On a support vest, a strut stands on a steel ball beside the wearer's hip, and this part carries that ball on the belt. Take the ball's centre as datum. The ball is 15.9 mm across and the belt's flat face lies 30 mm behind it. Two M4 studs stick 11.5 mm out of the belt, 11 mm to each side and 9 mm above the datum. A ring 33 mm across and 4.5 mm thick closes over the ball's upper half from the datum plane up; it has three M3 threads on a 12.5 mm radius. The strut is 28 mm thick from 20 mm above the datum and leans up to 18° toward the belt. It pushes down with up to 63 N while the ball swivels all day in dust and sweat. We need 600 a year.

The ball needs a bearing that runs on steel and doesn't corrode, so the whole bracket is acetal, milled from block. A shelf 11 mm thick holds a half-round seat of 16 mm, which leaves 0.05 mm round the ball and 3 mm under it. The push over 199 mm² of ball is only 0.3 MPa.

The load stands 30 mm off the belt and tips the bracket with 1.9 N m. A flange 6 mm thick and 36 mm wide takes this to the studs. They lie 20 mm above the shelf's lower edge, so they share 95 N. That bends the flange at the shelf with 95 × 9 = 855 N mm, or 4 MPa. The flange ends 16 mm above the datum, under the leaning strut.

Three 3.4 mm holes, counterbored from below, let screws pull the ring down without heads on its top.

CAD program (CadQuery, mm):

```python
"""Hip socket."""

import cadquery as cq

STAND_OFF, SHELF_W, SHELF_T = 30, 36, 11
SEAT_D = 16
FLANGE_T = 6
FLANGE_TOP = 16
FLANGE_EDGE = 2
FLANGE_HOLE = 4.5
FLANGE_HOLES = [(y, 9) for y in (-11, 11)]
KEEPER_SCREWS, KEEPER_CIRCLE, KEEPER_HOLE, KEEPER_SINK = 3, 12.5, 3.4, 3.2


def socket_outline():
    return (
        cq.Workplane("XY")
        .moveTo(-STAND_OFF, -SHELF_W / 2)
        .lineTo(0, -SHELF_W / 2)
        .threePointArc((SHELF_W / 2, 0), (0, SHELF_W / 2))
        .lineTo(-STAND_OFF, SHELF_W / 2)
        .close()
    )


flange = cq.Workplane("XY", origin=(-STAND_OFF, 0, 0)).box(
    FLANGE_T, SHELF_W, FLANGE_TOP, centered=(False, True, False)
)

piece = (
    socket_outline()
    .extrude(-SHELF_T)
    .union(flange)
    .edges("|X")
    .edges(">Z")
    .chamfer(FLANGE_EDGE)
    .cut(cq.Workplane("XY").sphere(SEAT_D / 2))
)

piece = (
    piece.copyWorkplane(cq.Workplane("YZ", origin=(FLANGE_T - STAND_OFF, 0, 0)))
    .pushPoints(FLANGE_HOLES)
    .hole(FLANGE_HOLE, FLANGE_T)
)

piece = (
    piece.faces("<Z")
    .workplane(origin=(0, 0, 0))
    .polarArray(KEEPER_CIRCLE, 0, 360, KEEPER_SCREWS)
    .cboreHole(KEEPER_HOLE, 6, KEEPER_SINK, SHELF_T)
)

result = piece
```
